- A 27.5 kg steel panelboard front must stand on its wall box while fitters start the screws. This part, low on the front's back, carries it.
- Datum: the front sheet's lower edge and its back.
- Box lip: its upper edge is 41 mm above the datum when the screw holes are in line. The lip lies flush with the sheet's back or up to 6 mm behind it.
- Screws: 6.35 mm in 9.5 mm holes, so 1.6 mm of play each way. They must start with the front standing.
- Load: 270 N downward (27.5 x 9.81).
- Motion: the front later swings open on an upright hinge, taking the part forward off the lip. On closing it may have sunk by 2 mm and must be lifted back.
- Room: a channel crosses 67 mm above the datum.
- Indoors. Make 3,000 a year.

I use an upright channel of 2 mm DC01 and let its cut edges stand on the lip. Because the bends run vertically, those edges are straight right up to the sheet's back. A horizontal bend would set its 4 mm outer radius over a flush lip.

The lower edges are 41.5 mm up, so the front settles 0.5 mm low and the screws keep about 1.1 mm of play. They run straight for 16 mm, which covers a lip set 6 mm back. The next 12 mm rises at 10 degrees, or 2.1 mm, enough to pick up a front that has sunk by 2 mm.

Two spot welds on the web's 52 mm flat share the 270 N. The 22 mm height leaves 3.5 mm below the channel above. Both edges carry the ramps, so it can be welded on either way up.

It is laser cut and bent, as 3,000 a year is too few for a die.

CAD program (build123d, mm):

```python
"""Trim rest. Y runs rearward from the front sheet's back; Z = 0 is the part's mid-height, 52.5 mm above the sheet's lower edge."""

from math import atan2, degrees, hypot, radians, tan
from build123d import *

CORNER_R = 2  # on the corners that a hand meets
BEND_R = 2  # inside every bend
FITTING_T = 2  # thickness of the part's sheet
REST_W = 60
REST_BASE = 22
REST_LEG = 16
REST_RAMP = 12
REST_ANGLE = 10
REST_X, REST_REACH, REST_RISE = (REST_W - FITTING_T) / 2, REST_LEG + REST_RAMP, REST_RAMP * tan(radians(REST_ANGLE))
REST_PATH = [(-REST_X, REST_REACH), (-REST_X, FITTING_T / 2), (REST_X, FITTING_T / 2), (REST_X, REST_REACH)]


def span(size, middle=0):
    return middle - size / 2, middle + size / 2


def bent_section(path, thickness, curl=0):
    """A sheet bent along a path; its end may curl round the origin."""
    with BuildSketch() as section:
        with BuildLine():
            if len(path) > 2:
                FilletPolyline(path, radius=BEND_R + thickness / 2)
            else:
                Line(path)
            if curl:
                x, y = path[-1]
                CenterArc((0, 0), hypot(x, y), degrees(atan2(y, x)), curl)
        trace(line_width=thickness)
    return section.sketch


low, high = span(REST_BASE)
with BuildPart() as rest:
    extrude(bent_section(REST_PATH, FITTING_T), REST_BASE / 2, both=True)
    with BuildSketch(Plane.YZ) as flange:  # ramps on both edges, so that it is welded on either way up
        Polygon((0, low), (REST_LEG, low), (REST_REACH, low + REST_RISE),
                (REST_REACH, high - REST_RISE), (REST_LEG, high), (0, high), align=None)
        fillet(flange.vertices().group_by(Axis.X)[-1], CORNER_R)
    extrude(amount=REST_W, both=True, mode=Mode.INTERSECT)

result = rest.part
```
